One side of an outdoor gear housing needs a cover, IP66, 1,000 a year. A 22 mm shaft passes through it and turns slowly.

Datum: the shaft's axis and the housing's middle plane (rear, up; mm).
- The joint face is at 33.8 from that plane, on a 1 mm gasket that is squeezed to 0.8 on the housing's face at 33. Its outline is a barrel of radius 70 about the axis, joined to a box that reaches 35 forward, 117 to the rear and 124 down.
- Six M4 bolts come through the housing and end at 44: (-25, -116.5), (108, -115.5), (109, -64), (67, 38), (-36, 51), (-58, -21).
- 4 mm dowels at (-26, -69) and (45, 48), standing 6 out of the housing.
- One M4 screw goes in from outside at (11, -80), into a post of the housing that ends at 33.
- The shaft seal is 22 x 35 x 7.
- Parts inside reach out to 50, but only to 45 within 37 of the axis. One of them, a bearing carrier from (-28, -111) to (0, -79), ends at 36. Outside, a turning collar 34 across starts at 56.5, and an arm at 62.

Between the parts inside at 50 mm and the collar at 56.5 mm there is little room, so the cover's outer face goes at 55 mm and its wall is 3.5 mm thick. That leaves 1.5 mm on each side.

The dished shape with bosses suits a casting. A gravity die in A356 pays at 1,000 a year and gives a dense wall for IP66. It asks for 1.5° of draft. The outer edge is rounded by 13 mm, which sheds water.

The six bolts end in blind threads 11.5 mm deep, so they make no leak path to the outside. Their bosses are 11 mm across at the joint and run out into the side wall, which helps to carry the bolts' pull. The boss of the bolt at (-25, -116.5) has a flat on top, at -112 at the joint. A full round wouldn't clear the bearing carrier: its top would lie at -111 at the joint, and it would cut 0.08 mm into the carrier's end, before any casting tolerance. The flat has the die's draft, gives 0.9 mm of room at the carrier's end and leaves 2.5 mm of metal over the thread. The gasket's eye round this bolt, 12 mm across, would reach 0.5 mm into the carrier, so the gasket's designer is asked for the same flat at -112.

A boss inside holds the shaft seal. It is pressed in from within against a lip of 1.7 mm. Seal bore and dowel holes are machined from the joint side, so that the seal sits true to the shaft. The single outside screw has a sunk seat for its head and a sealing ring.

CAD program (CadQuery, mm):

```python
"""Near cover. x runs to the rear, y along the shaft and z up, with y = 0 on the housing's middle plane.
The shaft's axis lies at x = -25, z = 124, and the cover on the -y side."""

import math
import cadquery as cq

TILT_X, TILT_Z, BARREL_R = -25, 124, 70
BODY_FRONT, BODY_REAR, BODY_HALF = -60, 92, 55
CORNER_R, THROAT_R, EDGE_R = 15, 6, 13
SHOULDER_Z, SHOULDER_R = 130, 28
FRAME_HALF = 33
DRAFT = 1.5
COVER_WALL = 3.5
COVER_LUG_D = 11
LUG_FLAT = 12  # top of the first bolt's boss at the joint; the bearing carrier's underside is at 13
GASKET_GAP = 0.8
COVER_BOLTS = ((-50, 7.5), (83, 8.5), (84, 60), (42, 162), (-61, 175), (-83, 103))  # driven from the far side
COVER_DOWELS = ((-51, 55), (20, 172))
SIDE_SCREW, SIDE_SCREW_SEAT = (-14, 44), 51
DOWEL_HOLES = (3.98, 4.03)  # pressed into the housing, sliding in this cover
TILT_SEAL = (22, 35, 7)
SEAL_BOSS_D, SEAL_Y = 44, 46
SLOPE = math.tan(math.radians(DRAFT))
COVER_Y = FRAME_HALF + GASKET_GAP
PITCHES = {3: 0.5, 4: 0.7, 5: 0.8, 6: 1, 8: 1.25}
CLEAR = {3: 3.4, 4: 4.5, 5: 5.5, 6: 6.6, 8: 9, 10: 11}


def sin(degrees):
    return math.sin(math.radians(degrees))


def cos(degrees):
    return math.cos(math.radians(degrees))


def polar(radius, angle, centre=(0, 0)):
    return centre[0] + radius * cos(angle), centre[1] + radius * sin(angle)


def bearing(centre, point):
    """The angle at which a point is seen from a centre."""
    return math.degrees(math.atan2(point[1] - centre[1], point[0] - centre[0]))


def side_plane(y, point=(0, 0)):
    """A workplane (x, z) at y that looks outward, along -y."""
    return cq.Workplane("XZ", origin=(point[0], y, point[1]))


def sink(body, points, y, d, depth, lead_in=0):
    """Plain holes, outward from the inside face at y."""
    body = body.copyWorkplane(side_plane(y)).pushPoints(points).circle(d / 2).cutBlind(depth)
    if lead_in:
        body = body.copyWorkplane(side_plane(y)).pushPoints(points).circle(d / 2 + lead_in).cutBlind(lead_in, taper=45)
    return body


def tap(body, points, y, d, depth):
    """Blind tapped holes, drilled three pitches deeper than the thread."""
    body = sink(body, points, y, d, depth)
    return sink(body, points, y, d - PITCHES[d], depth + 3 * PITCHES[d])


def ream(body, points, y, d, depth):
    """Blind reamed holes for dowels."""
    body = sink(body, points, y, d, depth, 0.3)
    return sink(body, points, y, round(d - 0.2, 1), depth + 1)


def boss(point, y, d, foot_d, height, blend=2):
    """A drafted boss that stands on the floor at y, blended into the wall below it."""
    foot = foot_d / 2
    section = (
        cq.Sketch()
        .polygon([(0, -1), (foot + 2 * blend, -1), (foot + 2 * blend, 0), (foot, 0), (d / 2, height), (0, height), (0, -1)])
        .vertices(cq.selectors.NearestToPointSelector((foot, 0, 0)))
        .fillet(blend)
    )
    return cq.Workplane("XY", origin=(point[0], y, point[1])).placeSketch(section).revolve(360, (0, 0, 0), (0, 1, 0))


AXIS = (TILT_X, TILT_Z)
DOWEL_DEPTH = 7

FRONT_CORNER = (BODY_FRONT + CORNER_R, CORNER_R)
REAR_CORNER = (BODY_REAR - CORNER_R, CORNER_R)
SHOULDER = (BODY_REAR - SHOULDER_R, SHOULDER_Z)
TOP = bearing(AXIS, SHOULDER) + math.degrees(math.acos((BARREL_R - SHOULDER_R) / math.dist(SHOULDER, AXIS)))
THROAT = 180 + math.degrees(math.acos((TILT_X - BODY_FRONT + THROAT_R) / (BARREL_R + THROAT_R)))

# directions from the bolts and dowels to the nearest wall
BOLT_WALLS = (
    bearing(FRONT_CORNER, COVER_BOLTS[0]),
    bearing(REAR_CORNER, COVER_BOLTS[1]),
    0,
    TOP,
    bearing(AXIS, COVER_BOLTS[4]),
    bearing(AXIS, COVER_BOLTS[5]),
)
DOWEL_WALLS = (180, TOP)
LUG_REACH = 9  # far enough to run every lug into its wall


def body_outline(y, grow=0):
    """The housing seen along the shaft's axis: a barrel on a box, moved outward by grow."""
    arcs = [
        (FRONT_CORNER, CORNER_R + grow, 180, 270),
        (REAR_CORNER, CORNER_R + grow, 270, 360),
        (SHOULDER, SHOULDER_R + grow, 0, TOP),
        (AXIS, BARREL_R + grow, TOP, THROAT),
        (polar(BARREL_R + THROAT_R, THROAT, AXIS), THROAT_R - grow, THROAT - 180, 0),
    ]
    points = [[polar(r, angle, centre) for angle in (a, (a + b) / 2, b)] for centre, r, a, b in arcs]
    front, rear, shoulder, barrel, throat = points
    return (
        side_plane(y)
        .moveTo(*front[0])
        .threePointArc(front[1], front[2])
        .lineTo(*rear[0])
        .threePointArc(rear[1], rear[2])
        .lineTo(*shoulder[0])
        .threePointArc(shoulder[1], shoulder[2])
        .lineTo(*barrel[0])
        .threePointArc(barrel[1], barrel[2])
        .threePointArc(throat[1], throat[2])
        .close()
    )


def drafted(outline, depth, edge):
    """An outline drawn outward, narrowing by the draft, with its far edge rounded."""
    return outline.extrude(depth, taper=DRAFT).faces("<Y").edges().fillet(edge)


def lug(point, angle):
    """A boss for a bolt or dowel, run out to the nearest wall."""
    return (
        side_plane(-COVER_Y, polar(LUG_REACH / 2, angle, point))
        .slot2D(LUG_REACH + COVER_LUG_D, COVER_LUG_D, angle)
        .workplane(offset=BODY_HALF - COVER_Y)
        .slot2D(LUG_REACH + COVER_LUG_D + 1.5, COVER_LUG_D + 1.5, angle)
        .loft(ruled=True)
    )


def lug_flat(x):
    """What the flat takes off the top of a bolt's boss."""
    return side_plane(-COVER_Y, (x, LUG_FLAT + 5)).rect(20, 10).extrude(BODY_HALF - COVER_Y, taper=DRAFT)


def cover_casting():
    """A dished side cover with its bosses."""
    floor, lean = BODY_HALF - COVER_WALL, 10 * SLOPE
    room = drafted(body_outline(-COVER_Y, lean - COVER_WALL), floor - COVER_Y, EDGE_R - COVER_WALL)
    for point, angle in zip(COVER_BOLTS + COVER_DOWELS, BOLT_WALLS + DOWEL_WALLS):
        post = lug(point, angle)
        if point == COVER_BOLTS[0]:  # clears the bearing carrier
            post = post.cut(lug_flat(point[0]))
        room = room.cut(post)
    return (
        drafted(body_outline(-COVER_Y, lean), BODY_HALF - COVER_Y, EDGE_R)
        .cut(room)
        .union(boss(AXIS, -floor, SEAL_BOSS_D, SEAL_BOSS_D + 0.6, floor - SEAL_Y))
        .union(boss(SIDE_SCREW, -floor, COVER_LUG_D - 2, COVER_LUG_D + 1, floor - FRAME_HALF))
    )


cover = cover_casting()
cover = sink(cover, [AXIS], -SEAL_Y, TILT_SEAL[1], TILT_SEAL[2] + 0.3, 0.5)
cover = sink(cover, [AXIS], -SEAL_Y, TILT_SEAL[0] + 2, BODY_HALF - SEAL_Y)
cover = ream(cover, COVER_DOWELS, -COVER_Y, DOWEL_HOLES[1], DOWEL_DEPTH - 1)
cover = (
    cover.copyWorkplane(side_plane(-BODY_HALF))
    .pushPoints([SIDE_SCREW])
    .cboreHole(CLEAR[4], 8, BODY_HALF - SIDE_SCREW_SEAT, BODY_HALF - FRAME_HALF)
)
cover = tap(cover, COVER_BOLTS, -COVER_Y, 4, 11.5)

result = cover
```
